- Short arm that carries the end of a table deck beyond the table's legs.
- Three at each end of the table, 735 mm apart. Together they hold a 60 mm square tube that runs across the deck's end.
- Inner neighbour: an upright steel face, on a leg or a beam. Outer neighbour: the end tube's near side, 255 mm further out. The end tube's centre is 285 mm from the inner face.
- Arms and end tube together support a flat 6 mm deck.
- Worst load: a 3000 kg stack set down end first, with half its weight on the end tube.
- 240 a year.

An end tube on three equally spaced arms puts five eighths of an even load on the middle one: 0.625 x 15 kN = 9.4 kN. At 285 mm that is 2.7 kN·m at the root.

I use 60 x 60 x 4 mm square tube, the same outside size as the end tube. The tops are then level under the deck, and the joint is a plain butt with a weld all round. Its 14.5 cm³ gives 184 MPa. In S355 that is about half the yield stress; S235 would leave a margin of only 1.3 for a load that a careless driver can exceed.

The arm is sawn square at both ends to 255 mm and has no holes. All six are the same, so they are cut as one batch.

The model, in CadQuery:

```python
"""Outrigger."""

import cadquery as cq

DECK_X = 3080
RAIL_X = 1175
LEG_X = 100
LOW_END_W = 60
LOW_END_X = DECK_X / 2 - LOW_END_W / 2

# lies along x about the origin
length = LOW_END_X - LOW_END_W / 2 - RAIL_X - LEG_X / 2
w, h, wall = 60, 60, 4


def section(length, w, h, wall):
    """A length of hollow section with corners of two walls' radius."""
    outer = cq.Workplane("XY").box(length, w, h).edges("|X").fillet(2 * wall)
    inner = (
        cq.Workplane("XY")
        .box(length, w - 2 * wall, h - 2 * wall)
        .edges("|X")
        .fillet(wall)
    )
    return outer.cut(inner)


result = section(length, w, h, wall)
```
